Part: the link between the two waist joints of a 27 kg humanoid. It tilts sideways in the pelvis and holds the drive that turns the torso.

Datum: the roll axis, along y, where it crosses the vertical yaw axis; z up.

- **Rear:** the roll drive's output face is at y = 45.5. It has a 28 mm pilot, six M4 threads on a 40 mm circle and a 4 mm dowel above the axis at radius 20.
- **Front:** a flanged ball bearing, 21 × 5 mm with a 23 × 1.1 mm flange, lies on the same axis, flush with y = -45.5. The pelvis plates start at y = ±46.
- **Yaw drive:** 78 mm across, hanging from z = 40 down to -10.5, with a 58 mm pilot and six M4 threads on a 68 mm circle. It must come out for service.
- The torso turns just above z = 45.5.

Loads: 60 N m from either drive, and 400 N of hanging legs when a fall is caught. Roll is ±30°. 3,000 a year.

The yaw drive hangs between a support at each end of the roll axis, so the shape is a bridge: a top ring for the drive and a wall down to each support. I die cast it in A380. Both sides stay open, so the die draws straight up and down without slides, and the drive slides in sideways before it rises into the ring.

The walls stand 79.2 mm apart at the top, 0.6 mm clear of the drive on each side. They are 5 to 6 mm thick and milled outside at y = ±45.5, which leaves 0.5 mm to the pelvis plates. The ring is 5 mm thick and ends at z = 45, below the torso.

The rear wall's screws are countersunk on its inner face, where no driver could reach them. Six 5 mm holes in the front wall let it through. The front bearing is pressed into its bore up to the flange, which lies in a recess 1.1 mm deep.

CAD program (build123d, mm):

```python
"""Waist yoke."""

import math
from functools import cache
from typing import NamedTuple
from build123d import *

LEFT = 1
O, X, Y, Z = Vector(0, 0, 0), Vector(1, 0, 0), Vector(0, 1, 0), Vector(0, 0, 1)
FRONT, BACK = -Y, Y
HIP_TILT, SHOULDER_TILT = 25, 15  # the hip pitch axes slope down, the shoulder pitch axes up
HIP_FACE = Vector(69, 0, -93)  # from the waist roll axis, as are all sizes of pelvis, waist and torso
HIP = Vector(88, 0, -161)
SHOULDER_FACE = Vector(82, 0, 238)
SHOULDER = Vector(134, 0, 230)
NECK = Vector(0, -4, 359)  # the head pitch axis lies up inside the helmet
HEAD, HEAD_YAW_Z = Vector(0, 0, -12), 42  # from that axis: the zero of the head's sizes, and the yaw output's face
WAIST_ROLL_Y, WAIST_YAW_Z = 45.5, 45.5
HIP_ROLL_Y = -28  # the back of the yoke's ear, whose hub reaches into the bracket's ring
HIP_YAW = Vector(0, -5, -56)  # from the hip roll axis
KNEE = Vector(0, 22, -224)  # from the hip roll axis
KNEE_X = 15
CALF_UPPER, CALF_LOWER = Vector(20.5, -5, -73), Vector(-20.5, -12, -132)  # output faces of the ankle drives
EAR_OFFSET = 31  # from a small module's axis to the ear that passes beside it
ARM_LENGTH = 95  # shoulder roll axis to the yaw output
ELBOW = Vector(0, -26, -176)  # from the shoulder roll axis; so far forward, the folded forearm clears the arm
ELBOW_X = 22  # output face of the elbow and head pitch drives; a spacer bridges to the ear
WRIST = Vector(0, 0, -ARM_LENGTH)  # from the elbow


class Drive(NamedTuple):
    """A joint module. z runs out of the output face, which is z = 0."""
    name: str
    d: float
    length: float
    stand: float  # the output face stands so far before the mounting face
    recess: float  # z of the floor of the output's recess for the cable
    screw: int
    circle: float  # screws of the housing
    nose: float  # its pilot
    flange: float
    hub_circle: float  # screws of the output
    pilot: float
    hub_r: float  # radius of a link's flange on it
    bearing: tuple  # bore, circle of its rollers, pilot in the housing, width
    bosses: tuple  # circle and diameter of the carrier's three bosses
    gear: tuple  # outside, length, module
    stages: tuple  # from the motor on: teeth of the sun, width of the teeth
    motor: tuple  # outside, stack, length over the windings, air gap diameter, rotor bore, rim
    rating: tuple  # the motor's N m, rated and peak, and its turns a minute
    rotor_bearing: tuple
    shank: float  # across the flats of the first sun's hexagon
    tube: float
    tail_bearing: tuple  # carries the tube's far end, and the output's magnet, in the rotor shaft
    dowels: tuple  # of the output: number, diameter, length, and how far they stand in the link


LARGE = Drive("Large", 78, 56, 5.5, -8, 4, 68, 58, 54, 40, 28, 26, (47, 54.5, 61, 8), (38, 6), (62, 13, 0.65), ((20, 3), (20, 6)), (70, 10, 20, 51, 40, 2), (0.75, 2.2, 5300), (15, 21, 4), 11, 8, (8, 14, 4), (1, 4, 10, 4))
SMALL = Drive("Small", 58, 55, 4.5, -6.5, 3, 50, 42, 38, 26, 18, 18, (32, 39.5, 44, 7.5), (26, 4.5), (45, 12, 0.45), ((20, 2.6), (20, 5.4)), (50, 14, 22, 35, 26, 1.6), (0.42, 1.2, 9200), (12, 18, 4), 8.5, 6, (6, 12, 4), (1, 3, 10, 3))
LONG = SMALL._replace(name="Shoulder", length=61, gear=(45, 18, 0.45), stages=((20, 2.4), (40, 3.6), (40, 6.6)), dowels=(3, 4, 16, 7))  # shoulder roll: the small module with a third stage, and hardened dowels for its torque
PRESS = 0.02
RING_FIT = 0.014
GAP = 0.5  # between a frame's ring and the link that turns in front of it
STOCK, CORE_STOCK = 0.5, 0.6  # left on castings for machining
CAST_DRAFT, TALL_DRAFT = 2, 0.6
CLEARANCE = {2: 2.4, 2.5: 2.9, 3: 3.4, 4: 4.5, 6: 6.6}
TAP_DRILL = {2: 1.6, 2.5: 2.05, 3: 2.5, 4: 3.3, 5: 4.2}
HEAD_D = {3: 6.72, 4: 8.96}  # ISO 10642
POINT = 0.3  # length of a 118 degree drill's point, in diameters
WAIST_BEARING, WAIST_FLANGE = (12, 21, 5), (23, 1.1)  # the outer ring is pressed in up to its flange; the inner ring floats on the pivot
RING_LIFT = {"elbow": 3, "forearm roll": 3, "hip roll": 3}  # a ring that is so much thicker, toward the link that turns before it
FACING = Plane(origin=(0, 0, 0), x_dir=X, z_dir=FRONT)  # outlines in x and z, heights toward the front


def slope(degrees):
    return math.tan(math.radians(degrees))


def both(half):
    """A symmetric outline from its half on the +x side."""
    half = [p for p in half if p[0]]
    return [*half, *((-u, v, r) for u, v, r in reversed(half))]


def box_outline(u0, u1, v0, v1, r=0):
    return [(u0, v0, r), (u1, v0, r), (u1, v1, r), (u0, v1, r)]


def outline(corners, inset=0, height=0):
    """A closed wire through corners (u, v, radius), set in by inset."""
    points = [Vector(u, v, height) for u, v, _ in corners]
    hand = math.copysign(1, sum(a.X * b.Y - b.X * a.Y for a, b in zip(points, points[1:] + points[:1])))
    ways = [(b - a).normalized() for a, b in zip(points, points[1:] + points[:1])]
    turns = [math.atan2(a.cross(b).Z, a.dot(b)) for a, b in zip(ways[-1:] + ways, ways)]
    points = [p + Z.cross(a + b) * (hand * inset / (1 + a.dot(b))) for p, a, b in zip(points, ways[-1:] + ways, ways)]
    radii = [max(r - inset * math.copysign(1, turn * hand), 0.8) if r else 0 for (_, _, r), turn in zip(corners, turns)]
    legs = [r * math.tan(abs(turn) / 2) for r, turn in zip(radii, turns)]
    room = [min(1, ((b - a).length - 0.2) / max(p + q, 1e-9)) for a, b, p, q in zip(points, points[1:] + points[:1], legs, legs[1:] + legs[:1])]
    ends, edges = [], []
    for k, point in enumerate(points):
        leg = legs[k] * min(room[k - 1], room[k])
        ends.append((point - ways[k - 1] * leg, point + ways[k] * leg))
    for k, (start, end) in enumerate(ends):
        if radii[k]:
            edges.append(Edge.make_tangent_arc(start, ways[k - 1], end))
        edges.append(Edge.make_line(end, ends[(k + 1) % len(ends)][0]))
    return Wire(edges)


def prism(corners, start, end, at=Plane.XY, draft=0, inset=0):
    """The outline from one height to another; it narrows toward the end by the draft."""
    if not draft:
        return Solid.extrude(at * Face(outline(corners, inset, start)), at.z_dir * (end - start))
    return Solid.make_loft([at * outline(corners, inset, start), at * outline(corners, inset + slope(draft) * abs(end - start), end)], ruled=True)


def peg(at, way, radius, length, draft=0):
    """A cylinder from a point along a direction; it narrows by the draft."""
    plane = Plane(origin=at, z_dir=way)
    return Solid.make_cone(radius, radius - slope(draft) * length, length, plane) if draft else Solid.make_cylinder(radius, length, plane)


def spun(profile, at=Plane.XY):
    """A solid of revolution from (radius, height, corner radius) or (radius, height)."""
    corners = [(*p, 0)[:3] for p in profile]
    return at * Solid.revolve(Plane.XZ * Face(outline(corners)), 360, Axis.Z)


def shoulder_plane(side):
    """The shoulder pitch output face, z outward."""
    tilt = math.radians(SHOULDER_TILT)
    return Plane(origin=(side * SHOULDER_FACE.X, 0, SHOULDER_FACE.Z), x_dir=(-side * math.sin(tilt), 0, math.cos(tilt)), z_dir=(side * math.cos(tilt), 0, math.sin(tilt)))


def hip_plane(side):
    """The hip pitch output face, z outward."""
    tilt = math.radians(HIP_TILT)
    return Plane(origin=(side * HIP_FACE.X, 0, HIP_FACE.Z), x_dir=(side * math.sin(tilt), 0, math.cos(tilt)), z_dir=(side * math.cos(tilt), 0, -math.sin(tilt)))


class Cut(NamedTuple):
    """A round face that is milled at a point, looking along way, with a bore in its middle; metal stands no higher over it than stock."""
    at: Vector
    way: Vector
    d: float
    bore: float = 0
    depth: float = 0
    stock: float = 3


class Bore(NamedTuple):
    """A hole from a point along way: plain, countersunk, reamed, or tapped over its thread length."""
    at: Vector
    way: Vector
    d: float
    depth: float
    sink: float = 0
    ream: bool = False
    thread: float = 0
    lead: float = 1.2  # the tool cuts from so far before the point


class Casting(NamedTuple):
    """A die casting, the way that its die opens, and what is machined. cores, steps: steel of the ejector half, and of the cover half, that reaches past the parting; slides: (steel, the way it draws)."""
    blank: Solid
    pull: Vector
    parting: float
    cuts: list
    bores: list
    cores: tuple = ()
    slides: tuple = ()
    steps: tuple = ()


def clearance(at, way, screw, depth, sunk=True):
    return Bore(Vector(at), way, CLEARANCE[screw], depth, HEAD_D[screw] if sunk else 0)


def drilled(bore):
    """What drill, tap and countersink take out."""
    at, way, d, depth, sink, ream, thread, lead = bore
    core = (TAP_DRILL[d] if thread else d) / 2
    steps = [(sink / 2 + lead, -lead), (d / 2, (sink - d) / 2)] if sink else [(d / 2, -lead)]
    steps += [(d / 2, thread), (core, thread)] if thread else []
    steps += [(core, depth), *([(core - 0.1, depth)] if ream else [])]
    return spun([(0, -lead), *steps, (0, steps[-1][1] + 2 * POINT * steps[-1][0])], Plane(origin=at, z_dir=way))


def milled(cut):
    face = [peg(cut.at, cut.way, cut.d / 2, cut.stock)] if cut.d else []
    return face + ([peg(cut.at + cut.way, -cut.way, cut.bore / 2, cut.depth + 1)] if cut.bore else [])


@cache
def machined(casting_of, *which):
    casting = casting_of(*which)
    with BuildPart() as part:
        add(casting.blank)
        for cut in casting.cuts:
            add(milled(cut), mode=Mode.SUBTRACT)
        add([drilled(bore) for bore in casting.bores], mode=Mode.SUBTRACT)
    return part.part


def round_about(at, d, z, count=6, first=30):
    """Points on a screw circle of a plane."""
    return [at.from_local_coords((d / 2 * math.cos(a), d / 2 * math.sin(a), z)) for a in (math.radians(first + k * 360 / count) for k in range(count))]


def plate_t(drive):
    return drive.stand - GAP


def ring_seat(drive, at, lift=0):
    """The face, pilot bore and screws by which a frame holds a module."""
    cut = Cut(at.from_local_coords((0, 0, -drive.stand)), -at.z_dir, drive.d + 1, drive.nose, plate_t(drive) + lift + 0.5)
    return [cut], [clearance(p, -at.z_dir, drive.screw, drive.stand + lift + 0.5) for p in round_about(at, drive.circle, lift - GAP)]


def flange_seat(drive, at, face=None, sunk=True, t=None):
    """The face, pilot bore, dowel holes and screws by which a frame sits on an output. Holes close beside a plate are plain, and drilled from the face."""
    t = t or plate_t(drive)
    cut = Cut(at.origin, -at.z_dir, face or 2 * drive.hub_r + 2, drive.pilot, t + 1.5)
    dowels = [Bore(p, at.z_dir, drive.dowels[1] + PRESS, t + 1.5, ream=True) for p in dowel_places(drive, at)]
    return [cut], [*dowels, *(clearance(p, at.z_dir * (-1 if sunk else 1), drive.screw, t + 1, sunk) for p in round_about(at, drive.hub_circle, t if sunk else 0))]


def seats(*parts):
    """Gathers (cuts, bores) pairs."""
    return [c for cuts, _ in parts for c in cuts], [b for _, bores in parts for b in bores]


def ring_blank(drive, at, lift=0):
    """A ring for a module, drafted from its outer face, and the core that makes its bore."""
    start = at.from_local_coords((0, 0, lift - GAP))
    t = plate_t(drive) + lift + STOCK
    return peg(start, -at.z_dir, drive.d / 2 + 1.2, t, CAST_DRAFT), peg(start, -at.z_dir, drive.nose / 2 - CORE_STOCK - 0.3, t, -3)


def dowel_places(drive, at=Plane.XY, z=0):
    return round_about(at, drive.hub_circle, z, drive.dowels[0], 0)


def plane(origin, z, x):
    return Plane(origin=origin, x_dir=x, z_dir=z)


def clocked(v, axis, degrees):
    return v.rotate(Axis(O, axis), degrees)


HIP_AXIS, SHOULDER_AXIS = hip_plane(LEFT).z_dir, shoulder_plane(LEFT).z_dir
HIP_ROLL_FACE = Y * (HIP_ROLL_Y + RING_LIFT["hip roll"])
SEATS = {
    "waist roll": (LARGE, plane(Y * WAIST_ROLL_Y, FRONT, -Z), plane(Y * WAIST_ROLL_Y, FRONT, Z)),
    "waist yaw": (LARGE, plane(Z * WAIST_YAW_Z, Z, Y), plane(Z * WAIST_YAW_Z, Z, X)),
    "head pitch": (SMALL, plane(NECK + X * ELBOW_X, X, clocked(-Z, X, 60)), plane(X * ELBOW_X, X, -Z)),
    "head yaw": (SMALL, plane(Z * HEAD_YAW_Z - HEAD, -Z, X), plane(Z * HEAD_YAW_Z, -Z, -X)),
    "hip pitch": (LARGE, plane(HIP_FACE, HIP_AXIS, clocked(hip_plane(LEFT).x_dir, HIP_AXIS, -60)), plane(HIP_FACE - HIP, HIP_AXIS, Y)),
    "hip roll": (LARGE, plane(HIP_ROLL_FACE, FRONT, Z), plane(HIP_ROLL_FACE, FRONT, clocked(X, Y, 18))),
    "hip yaw": (LARGE, plane(HIP_YAW - KNEE, Z, -X), plane(HIP_YAW, Z, Y)),
    "knee": (LARGE, plane(X * KNEE_X, X, clocked(Z, X, 30)), plane(X * KNEE_X, X, Z)),
    "upper calf": (SMALL, plane(CALF_UPPER, X, clocked(Z, X, 30)), plane(X * CALF_UPPER.X, X, -Y)),
    "lower calf": (SMALL, plane(CALF_LOWER, -X, Z), plane(X * CALF_LOWER.X, -X, -Y)),
    "shoulder pitch": (LARGE, plane(SHOULDER_FACE, SHOULDER_AXIS, clocked(shoulder_plane(LEFT).x_dir, SHOULDER_AXIS, -120)), plane(SHOULDER_FACE - SHOULDER, SHOULDER_AXIS, shoulder_plane(LEFT).x_dir)),
    "shoulder roll": (LONG, plane(-Y * EAR_OFFSET, FRONT, -X), plane(-Y * EAR_OFFSET, FRONT, Z)),
    "shoulder yaw": (SMALL, plane(-Z * ARM_LENGTH, -Z, FRONT), plane(-Z * ARM_LENGTH - ELBOW, -Z, -X)),
    "elbow": (SMALL, plane(X * ELBOW_X, X, clocked(Z, X, -30)), plane(X * ELBOW_X, X, Z)),
    "forearm roll": (SMALL, plane(WRIST, -Z, X), plane(O, -Z, X)),
}


def held(name):
    return SEATS[name][:2]


def driven(name):
    return SEATS[name][::2]


def cast(*solids, less=()):
    with BuildPart() as blank:
        add(list(solids))
        if less:
            add(list(less), mode=Mode.SUBTRACT)
    return blank.part


def waist_casting():
    """The black yoke that holds the yaw module between the roll output and a front bearing."""
    top, r, reach = WAIST_YAW_Z - GAP, LARGE.hub_r + 1, WAIST_ROLL_Y + 0.9
    side = prism(both([(r, -r, r - 1), (r + 0.6, 4, 8), (38.5, 16, 8), (39.6, top, 0)]), -60, 60, FACING)
    walls = prism(box_outline(-40.2, 40.2, -reach, reach, 12), top, -r - 1, draft=TALL_DRAFT) & side
    between = prism(box_outline(-60, 60, -39.6, 39.6), top - plate_t(LARGE) - STOCK, -r - 2, draft=-TALL_DRAFT)
    disc, core = ring_blank(*held("waist yaw"))
    bearing = [Cut(FRONT * WAIST_ROLL_Y, FRONT, 124, WAIST_BEARING[1] - RING_FIT, 7), Cut(FRONT * WAIST_ROLL_Y, FRONT, 30, WAIST_FLANGE[0] + 0.4, WAIST_FLANGE[1])]
    access = [Bore(Vector(p.X, -WAIST_ROLL_Y, p.Z), BACK, 5, 7) for p in round_about(driven("waist roll")[1], LARGE.hub_circle, 0)]  # for the driver
    return Casting(cast(walls, disc, less=[between, core]), -Z, -top, *seats(ring_seat(*held("waist yaw")), flange_seat(*driven("waist roll"), 124), (bearing, access)))


result = machined(waist_casting)
```
